The strip closes a round robot's sprung bumper from below and keeps it on the chassis. Datum: the robot's centre, heights above the floor, angles from straight ahead.

- Bumper: outer radius 145, lower face at 14.2, ending 2.5 ahead of the centre. Six bosses with 1.7 pilot holes at radius 141.8, at ±11.4°, ±50.5° and ±84.4°.
- The strip moves with it, 4 rearward and 2.5 to each side. The bumper's sensors trip in the first third of the rearward stroke.
- Chassis: a ledge at 14.5 reaches out to radius 137.2; the belly below it reaches 130.5. Scallops 17 across make room for the bumper's bosses; they cut the ledge back to 131.5 at ±11.4° and to 136.2 at the other four. From 18.5 to 4.5 ahead of the centre, each side of the belly is hollowed in to 128.3 from the middle.
- Three chassis pods, 30 x 10.6, lie tangentially at radius 131, at 0° and ±75.8°. The rear ends of the side pods are the bumper's forward stops.
- Two brush wells, 32.6 across, at 86 to each side and 84 ahead.
- Stay 10 above the floor.
- The robot, 25 N, may be lifted by its bumper.
- 50,000 a year.

Lifting by the bumper sets the width. The strip is 10.3 mm wide, and its inner edge at radius 134.7 reaches 2.5 mm under the ledge when centred, with 0.3 mm of play. Drawn 2.5 mm sideways, the plain edge on that side all but leaves the ledge, but the nose behind the side pod still reaches about 2 mm under it. A hand lifts at one place, so one 2.2 mm screw may take the whole 25 N, and the strip pries on it. At worst the ledge presses on a nose's tip, 13.2 mm inside the bumper's outer edge, and the screw sits 3.2 mm inside that edge: 25 x 13.2 / 3.2, about 103 N. A screw 6.5 mm long has 3 mm of full thread in its boss, which in ABS at 20 N/mm² shears at π x 2.2 x 3 x 20, about 400 N, so it holds. The screws' heads are sunk 2 mm into the 3.5 mm thickness, so nothing hangs below 10.7.

The rest of the outline follows the motion. The notch round the front pod leaves 4.4 mm for the stroke and 2.5 at each side. The brush cut-outs are slots, stretched by the same movements. They clear either movement alone by 0.5 mm, but not both in full at once: pushed in at 45°, the strip meets the brush well after 1.9 mm rearward and 1.9 sideways. The sensors have tripped by then, at 1.3 mm. Pushed more from the side, at the full 2.5 sideways, it meets the well after only 0.9 rearward. They have tripped then too: their levers bear on the bumper's round inside 30° from ahead, where 2.5 sideways turns them as far as 2.5 x tan 30°, 1.4 mm, rearward does. Behind each side pod a nose reaches inward and bears on the pod's end, which stops the bumper going forward without another piece.

At its narrowest stretches only a few millimetres remain, but there the bumper above backs it. It is flat with all features vertical, so a plain two-part mould in ABS makes it, gated at the front.

The part in CadQuery (millimetres):

```python
"""Bumper strip. The front is -y. Notched round the chassis's pods (CLIFF) and the brush wells. The nose behind each side pod is the bumper's forward stop."""

import math
import cadquery as cq

DRAFT = 1
SMALL_CLEAR = 2.4
SMALL_HEAD = 4.5
SIDES = {"left": -1, "right": 1}
BUMPER_R = 145
BUMPER_END_Y = -2.5
BUMPER_TRAVEL = 4
STRIP_R, STRIP_Z, STRIP_TOP, STRIP_SEAT = 134.7, 10.7, 14.2, 12.7
STRIP_SCREW_R = 141.8
STRIP_ANGLES = (11.4, 50.5, 84.4)
BUMPER_PLAY = 2.5
CLIFF_R = 131
CLIFF_ANGLES = (-75.8, 0, 75.8)
CLIFF_L = 26
POD = 2
BRUSH_AT = (86, -84)
RECESS_D = 30

DEPTH = STRIP_TOP - STRIP_Z


def mirrored(points):
    return [(side * x, y) for x, y in points for side in SIDES.values()]


def polar(radius, angle, centre=(0, 0)):
    return centre[0] + radius * math.cos(math.radians(angle)), centre[1] + radius * math.sin(math.radians(angle))


def notch(x0, x1, y0, y1, radius):
    """A cutter with rounded corners, widening by the draft angle from the strip's top down."""
    return (
        cq.Workplane("XY", origin=((x0 + x1) / 2, (y0 + y1) / 2, STRIP_TOP))
        .placeSketch(cq.Sketch().rect(x1 - x0, y1 - y0).vertices().fillet(radius))
        .extrude(-DEPTH, taper=-DRAFT)
    )


def at_pod(shape):
    """Turns a shape from the front to the right side pod."""
    return shape.rotate((0, 0, 0), (0, 0, 1), CLIFF_ANGLES[2])


STRIP_SCREWS = mirrored([polar(STRIP_SCREW_R, a - 90) for a in STRIP_ANGLES])

pod_rear, reach = CLIFF_L / 2 + POD, 9.7

# The ring, narrowing downwards
lean = DEPTH * math.tan(math.radians(DRAFT))
strip = (
    cq.Workplane("XZ")
    .polyline([(STRIP_R, STRIP_TOP), (BUMPER_R, STRIP_TOP), (BUMPER_R - lean, STRIP_Z), (STRIP_R + lean, STRIP_Z)])
    .close()
    .revolve(360, (0, 0, 0), (0, 1, 0))
)

# Open rear, down to the strip's two ends
right = [
    (STRIP_R - 6, BUMPER_END_Y - 5.8),
    (BUMPER_R + 1, BUMPER_END_Y + 0.3),
    (BUMPER_R + 1, 150),
]
rear = (
    cq.Workplane("XY", origin=(0, 0, STRIP_TOP))
    .polyline([(0, -20), *right, *[(-x, y) for x, y in reversed(right)]])
    .close()
    .extrude(-DEPTH, taper=-DRAFT)
)
strip = strip.cut(rear)

# Notches for the pods
strip = strip.cut(notch(-17.5, 17.5, -CLIFF_R - reach, -CLIFF_R + 5, 3))
side_notch = at_pod(notch(-pod_rear - 4.8, pod_rear, -CLIFF_R - reach + 0.5, -CLIFF_R + 8, 3))
strip = strip.cut(side_notch).cut(side_notch.mirror("YZ"))

# Notches for the brush wells
well_d = RECESS_D + 3.6
well = (
    cq.Workplane("XY", origin=(BRUSH_AT[0] + BUMPER_PLAY / 2, BRUSH_AT[1] - BUMPER_TRAVEL / 2, STRIP_TOP))
    .slot2D(
        math.hypot(BUMPER_PLAY, BUMPER_TRAVEL) + well_d,
        well_d,
        math.degrees(math.atan2(BUMPER_TRAVEL, BUMPER_PLAY)),
    )
    .extrude(-DEPTH, taper=-DRAFT)
)
strip = strip.cut(well).cut(well.mirror("YZ"))

# Noses behind the side pods
nose_plan = (
    cq.Sketch()
    .polygon([(pod_rear, -8), (pod_rear, -0.3), (pod_rear + 7, 1.2), (pod_rear + 12, -5), (pod_rear, -8)])
    .vertices(cq.NearestToPointSelector((pod_rear, -0.3, 0)))
    .fillet(2)
    .reset()
    .vertices(cq.NearestToPointSelector((pod_rear + 7, 1.2, 0)))
    .fillet(4)
    .reset()
)
nose = at_pod(
    cq.Workplane("XY", origin=(0, -CLIFF_R, STRIP_TOP)).placeSketch(nose_plan).extrude(-DEPTH, taper=DRAFT)
)
strip = strip.union(nose).union(nose.mirror("YZ"))

# Screw holes, with the heads sunk from below
heads = (
    cq.Workplane("XY", origin=(0, 0, STRIP_Z - 0.5))
    .pushPoints(STRIP_SCREWS)
    .circle(SMALL_HEAD / 2)
    .extrude(STRIP_SEAT - STRIP_Z + 0.5)
)
shanks = (
    cq.Workplane("XY", origin=(0, 0, STRIP_SEAT - 0.5))
    .pushPoints(STRIP_SCREWS)
    .circle(SMALL_CLEAR / 2)
    .extrude(STRIP_TOP - STRIP_SEAT + 1)
)
strip = strip.cut(heads).cut(shanks)

# Centre mark in the underside
mark = cq.Workplane("XY", origin=(0, -(BUMPER_R + 1 + CLIFF_R) / 2, STRIP_Z - 1)).box(
    0.6, BUMPER_R + 1 - CLIFF_R, 1.3, centered=(True, True, False)
)
strip = strip.cut(mark)

result = strip
```
